A slider carries a track's front wheel along its arm to set the tension, and is then locked. It needs two identical jaws, one above the arm and one below. Please design the jaw.

The arm's axis is the datum. The arm is a 76 mm tube. On its outboard side a flat-sided channel, also 76 high, reaches 63.8 mm from the axis. The slider's box is 78 high and 100 long, stands from 63.8 to 113.8 mm outboard, and has to be joined to both jaws. Inboard is free. The slider needs 130 mm of travel on 305 mm of clear tube. Slack, it must slide by hand force on a screw. Locked, it must hold the wheel steady under 13.2 kN along the arm, acting 199.5 mm outboard. It is all out in the mud. 4,000 a year.

The travel allows a jaw up to 175 mm long. I take 160, because length is what resists the wheel's twist: 13.2 kN × 199.5 mm is 2.63 kN·m, a couple of at least 16.5 kN over that length.

The jaw is 8 mm S355 plate, laser cut and bent twice by 45°, with 12 mm inside radii and the bends across the grain. Its flat part lies on the box, with an 8 mm ledge beyond it for the weld, and passes 1 mm clear of the channel. The sloping part stands 0.8 mm off the tube when slack, so the slider moves freely.

Inboard, the jaw ends in a flange. Five M8 carriage bolts, 32 mm apart, draw the two flanges together. The slack gap between them is 6 mm, and they meet before the plates are bent too far. Square holes hold the bolts, so one spanner is enough.

The part in OpenSCAD (millimetres):

```openscad
// Slider jaw.

$fn = 96;

BOLT_SQUARE = 9;
SQUARE_R = 0.8;
ARM_D = 76;
ARM_WALL = 5;
WAY_H = 45;
BOX_W = ARM_D + 2;
BOX_H = 50;
// the jaws are bent across the grain
JAW_L = 160;
JAW_T = 8;
JAW_R = 12;
JAW_GAP = 6;
JAW_BOLT = 81;
JAW_EDGE = 97;
JAW_BOLTS = 5;
JAW_PITCH = 32;
JAW_PLAY = 0.8;  // the slack jaws stand off the tube; tight, they grip it and their flanges meet before they yield
WAY_Y = sqrt(pow(ARM_D / 2, 2) - pow(ARM_D / 2 - ARM_WALL, 2)) + WAY_H;  // the slideway's face
JAW_TOP = (BOX_W + JAW_T) / 2;
JAW_FLANGE = (JAW_GAP + JAW_T) / 2;
JAW_KNEE = (ARM_D + JAW_T + 2 * JAW_PLAY) / sqrt(2) - JAW_TOP;
JAW_LINE = [
    [-WAY_Y - BOX_H - 8, JAW_TOP],
    [JAW_KNEE, JAW_TOP],
    [JAW_KNEE + JAW_TOP - JAW_FLANGE, JAW_FLANGE],
    [JAW_EDGE, JAW_FLANGE]
];
JAW_HOLES = [for (k = [0 : JAW_BOLTS - 1]) (k - (JAW_BOLTS - 1) / 2) * JAW_PITCH];

start = JAW_LINE[0];
knee = JAW_LINE[1];
foot = JAW_LINE[2];
edge = JAW_LINE[3];
half = JAW_T / 2;

// the centres of the two bends
bend_r = JAW_R + half;
setback = bend_r * tan(22.5);
knee_centre = knee + [-setback, -bend_r];
foot_centre = foot + [setback, bend_r];

// Points of an arc about a centre, from angle a to angle b.
function bend(centre, r, a, b) =
    let (steps = ceil($fn / 8))
    [for (i = [0 : steps])
        let (t = a + (b - a) * i / steps)
        centre + r * [cos(t), sin(t)]];

// the plate's two faces, rounded at the 45 degree bends
upper = concat(
    [start + [0, half]],
    bend(knee_centre, JAW_R + JAW_T, 90, 45),
    bend(foot_centre, JAW_R, 225, 270),
    [edge + [0, half]]
);
lower = concat(
    [start - [0, half]],
    bend(knee_centre, JAW_R, 90, 45),
    bend(foot_centre, JAW_R + JAW_T, 225, 270),
    [edge - [0, half]]
);

module jaw() {
    rotate([90, 0, 0])
        linear_extrude(height = JAW_L, center = true)
            polygon(concat(upper, [for (i = [len(lower) - 1 : -1 : 0]) lower[i]]));
}

module holes() {
    for (y = JAW_HOLES)
        translate([JAW_BOLT, y, 0])
            linear_extrude(height = JAW_TOP)
                offset(r = SQUARE_R)
                    square(BOLT_SQUARE - 2 * SQUARE_R, center = true);
}

difference() {
    jaw();
    holes();
}
```
